- Lies between the wearer's left foot and a stiff metal footplate inside a shoe.
- Datum: ankle axis at the upright's centre; toes toward −x, y toward the wearer, z up. Millimetres.
- Footplate: flat top at z −99, from x 52 at the heel to −150 under the crease of the toes, where it ends in a thin edge. It spans y 27 to 118 at the ball; its inner edge is at about y 95 at the heel.
- Along the heel's outer side the plate turns up into a tab; the rounded corner begins at about y 36. It runs on forward, ever lower, to x −106.
- A force film, 52 square and 0.3 thick, lies on the plate at (−118, 83) and must feel the foot. Its tail, 9 wide, runs 50 toward the heel; from there a 1 mm lead crosses the plate to the outer edge at about x −48.
- Shoe inside: 250 long, with its toe turned slightly up.
- The toes must bend freely at push-off. Sweat, walking loads.
- 100 a year.

The foot needs cushioning on metal, and the toes need support where the metal stops. One sheet of 3 mm foam does both. It covers the plate and runs on beyond its front edge, to 246 mm in all, inside the shoe's 250.

Past the edge the toe part turns up by 8° on a 37 mm radius to follow the shoe. Foam bends there at push-off and covers the plate's thin edge.

At the ball it is 91 mm wide, like the plate. At the heel it narrows to 62 mm, with its outer edge at y 33. It then rides less than 1 mm up the rounded corner, and nearly 2 mm at about x −94, where it widens toward the ball. The foam's soft edge bends up over both.

It has no opening over the force film: 3 mm of soft foam passes the load on and protects the film from rubbing.

Cutting flat from sheet needs no tool, and the toe is turned up warm afterwards. It is glued down over the film and its lead, which stands little more than 1 mm high under the arch; the foam gives there.

The part in CadQuery (millimetres):

```python
"""Left insole."""

import math
import cadquery as cq

SOLE_Z = -103
SOLE_T = 4
INSOLE_T = 3
SOLE_TOP = SOLE_Z + SOLE_T
FRONT_X, HEEL_X, BALL_Y, HEEL_Y, TOE_ANGLE, TOE_BEND_R = -150, 52, (27, 118), (33, 95), 8, 37  # the plate ends under the crease of the toes
INNER_EDGE = [(HEEL_X, HEEL_Y[1] - 1, 28), (-10, HEEL_Y[1] + 1, 150), (-55, 106, 150), (-115, BALL_Y[1], 100)]
SOLE = [(FRONT_X, BALL_Y[0], 0), (-112, BALL_Y[0], 60), (-88, HEEL_Y[0], 60), (HEEL_X, HEEL_Y[0], 28), *INNER_EDGE, (FRONT_X, BALL_Y[1], 0)]  # 62 wide at the heel, 73 at the arch, 91 at the ball
TOE_CAP = [(0, BALL_Y[1], 0), (-39, BALL_Y[1], 36), (-39, 50, 26), (-10, BALL_Y[0], 24), (0, BALL_Y[0], 0)]  # x from the bend's end


def rounded(outline, corners):
    """The closed outline through corners (x, y, radius), drawn on a workplane."""
    points = [cq.Vector(x, y) for x, y, _ in corners]
    for k, (x, y, radius) in enumerate(corners):
        here = points[k]
        a, b = (points[k - 1] - here).normalized(), (points[(k + 1) % len(points)] - here).normalized()
        half = a.getAngle(b) / 2
        start = here + a * (radius / math.tan(half))
        outline = outline.lineTo(start.x, start.y) if k else outline.moveTo(start.x, start.y)
        if radius:
            middle = here + (a + b).normalized() * (radius / math.sin(half) - radius)
            end = here + b * (radius / math.tan(half))
            outline = outline.threePointArc((middle.x, middle.y), (end.x, end.y))
    return outline.close()


z = SOLE_TOP
hinge_z = z + INSOLE_T + TOE_BEND_R

plate = rounded(cq.Workplane("XY", origin=(0, 0, z)), SOLE).extrude(INSOLE_T)
bend = (
    cq.Workplane("YZ", origin=(FRONT_X, 0, 0))
    .center(sum(BALL_Y) / 2, z + INSOLE_T / 2)
    .rect(BALL_Y[1] - BALL_Y[0], INSOLE_T)
    .revolve(TOE_ANGLE, (0, INSOLE_T / 2 + TOE_BEND_R, 0), (1, INSOLE_T / 2 + TOE_BEND_R, 0))
)
toe_cap = (
    rounded(cq.Workplane("XY", origin=(FRONT_X, 0, z)), TOE_CAP)
    .extrude(INSOLE_T)
    .rotate((FRONT_X, 0, hinge_z), (FRONT_X, 1, hinge_z), TOE_ANGLE)
)

result = plate.union(bend).union(toe_cap)
```
